- Purpose: carry the removable chest cover of a two-legged robot and close the front of its frame. No leg load passes through it.
- Datum: the robot's middle plane and the height of the hip axes.
- Behind it are the front edges of two 8 mm upright plates, centred 26 mm either side, with M4 threads at heights 5 and 16 mm.
- In front, the cover's five bosses sit flat on it, each with an M4 × 8 screw and 3 mm of plastic under the head. They are at (0, 6), (±78, −14.5) and (±137, −30) mm.
- The cover's curved skirts reach back past the plate, under its lower edge. They start 98 mm either side of the middle and have an inside radius of 54 mm about each motor's axis.
- Two motor drums, centred 105 mm either side, end 1 mm behind its rear face. Their cable plugs stand further forward than that face and reach down to 8.5 mm below the hip axes.
- 50 a year, indoors.

Five cover screws spread over 274 mm have to hang on two uprights only 52 mm apart, so this is a wide, flat plate. I mill it from 6061.

At 6 mm thick it takes the full 5 mm of thread that an M4 × 8 screw has left after 3 mm of cover. The cover can then come off often without nuts behind it.

The motors' plugs decide the top edge. They project through the plane of the plate, so in front of each motor the plate stays below −9.5 mm, 1 mm under the lowest plug. Only the middle rises, to 22 mm, to reach the four upright screws and the centre cover screw.

The outer tips run just past the screws at ±137 mm, which makes the plate about 285 mm wide. From 98 mm outward the lower edge is drawn in to clear the cover's skirts, by 0.8 mm at the closest. The front edges are rounded to 2 mm.

CAD program (CadQuery, mm):

```python
"""Front plate, lying on its rear face: x runs across from the robot's middle plane, y up from the hip axes, z forward."""

import cadquery as cq


def both_sides(points):
    return [(side * p[0], *p[1:]) for side in (1, -1) for p in points]


def symmetric(half):
    return [*half, *[(-p[0], *p[1:]) for p in reversed(half)]]


CLEAR = {2.5: 2.9, 3: 3.4, 4: 4.5, 5: 5.5}
SHIELD_SCREWS = [(0, 6), *both_sides([(78, -14.5), (137, -30)])]
FRONT_EDGE = 2
SIDE_X = 26
FRONT_T = 6
SIDE_FRONT_Z = (5, 16)


def slab(corners, z0, z1):
    """A slab from z0 to z1 through corners (x, y, radius)."""
    body = cq.Workplane("XY", origin=(0, 0, z0)).polyline([c[:2] for c in corners]).close().extrude(z1 - z0)
    for x, y, r in corners:
        corner = cq.selectors.NearestToPointSelector((x, y, (z0 + z1) / 2))
        body = body.edges("|Z").edges(corner).fillet(r)
    return body


def holes(points, d, z0, z1):
    """Holes from z0 to z1."""
    return cq.Workplane("XY", origin=(0, 0, z0)).pushPoints(points).circle(d / 2).extrude(z1 - z0)


SIDE_FRONT_SCREWS = both_sides([(SIDE_X, z) for z in SIDE_FRONT_Z])

plate = slab(symmetric([(41, -21, 10), (68, -55, 10), (94, -55, 4), (98, -52.5, 6), (122, -51, 40), (144, -31, 4), (125, -9.5, 6), (56, -9.5, 8), (34, 22, 5)]), 0, FRONT_T)
plate = plate.faces(">Z").edges().fillet(FRONT_EDGE)
plate = plate.cut(holes(SHIELD_SCREWS, 4, 0, FRONT_T))
plate = plate.cut(holes(SIDE_FRONT_SCREWS, CLEAR[4], 0, FRONT_T))

result = plate
```
